This plate carries a microscope's six-objective turret and its motor, and hangs from one side of the focus lift. A tilted turret puts the objective off the optical axis, so the joint to the lift must repeat.

Origin: the turret's axis at the plate's top face; x points to the lift, y to the motor.

- Turret axle at the origin: M6 stud, 6 mm long, under a 10 mm shoulder.
- Motor below, shaft up at (0, 60): 35 mm square, 22 mm boss, four M3 threads on a 26 mm square.
- Ball plunger M6 at (41.5, 11.1) and sensor M8x1 at (23.1, 27.6), both pointing up.
- Lift: an upright face at x = 55. On a line 3.2 mm below our top face it has a 3.02 mm dowel hole at y = 13, a dowel slot at y = 51, and 3.4 mm holes at y = 21, 32 and 43.

Load: turret and objectives 6 N, motor 1 N. Quantity: 400 a year.

The plate has to hold the axle square and meet the lift in the same place each time. It is laser-cut from 6.35 mm 6061-T6, drilled, tapped and anodised black. The edge that butts on the lift sets the turret's position, so it is milled after the laser, and its corners stay sharp.

Two 2.98 mm holes in that edge grip 3 mm dowels, 38 mm apart; three M3 screws between them pull the joint shut. The thickness leaves 1.7 mm of metal on each side of the M3 threads, and gives the plunger and sensor six turns of thread at 1 mm pitch.

Strength doesn't decide it: 7 N at 55 mm is 385 N mm. Less the full width of the five holes in the milled edge, 75 mm of the 90 is left, and 75 x 6.35²/6 = 504 mm³, so the stress is under 1 MPa.

The outline is 75 x 90 mm. It reaches 2.5 mm past the motor at the free side and at the far end. The motor's boss sits in a 22.3 mm hole, through which the shaft comes up.

A plain plate can't take the axle, the motor or the lift's screws. So this one has M6 threads right through at the axle and the plunger, M8x1 at the sensor, and the 22.3 mm hole with four 3.4 mm holes on the motor's 26 mm square. The milled edge has, at half its thickness and opposite the lift's holes, the two 2.98 mm dowel holes, 8 mm deep, and three M3 threads, 6.7 mm deep.

The program draws the threaded holes at their tapping drills: 5 mm for M6, 7 mm for M8x1, and 2.5 mm, 8.2 mm deep, for M3.

The part in CadQuery (millimetres):

```python
"""Turret plate, with its holes; the threaded ones are drawn at their tapping drills.

The turret's axis is at x = y = 0. The underside is at z = 0, so the top face, the brief's datum, is at z = 6.35.
"""

import cadquery as cq

PLATE = 6.35
OPTICS_X = 46
TURRET_TEETH = 96
PINION_TEETH = 24
MODULE = 1
GEAR_CENTRES = MODULE * (TURRET_TEETH + PINION_TEETH) / 2

LIFT_X = OPTICS_X + 55
PLUNGER, SENSOR = (41.5, 11.1), (23.1, 27.6)
MOTOR_PITCH = 26

result = (
    cq.Workplane("XY", origin=(-20, -10, 0))
    .box(LIFT_X - OPTICS_X + 20, GEAR_CENTRES + 20 + 10, PLATE, centered=False)
    .edges("|Z and <X")
    .fillet(3)
    # Right through: M6 for axle and plunger, M8x1 for the sensor, then the motor's boss and screws
    .faces(">Z").workplane(origin=(0, 0, 0))
    .pushPoints([(0, 0), PLUNGER]).hole(5)
    .pushPoints([SENSOR]).hole(7)
    .pushPoints([(0, GEAR_CENTRES)]).hole(22.3)
    .pushPoints([(x * MOTOR_PITCH / 2, GEAR_CENTRES + y * MOTOR_PITCH / 2) for x in (-1, 1) for y in (-1, 1)]).hole(3.4)
    # In the milled edge, in y and z: two dowels, and three M3 threads 6.7 deep
    .faces(">X").workplane(origin=(0, 0, 0))
    .pushPoints([(y, PLATE / 2) for y in (13, 51)]).hole(2.98, 8)
    .pushPoints([(y, PLATE / 2) for y in (21, 32, 43)]).hole(2.5, 8.2)
)
```
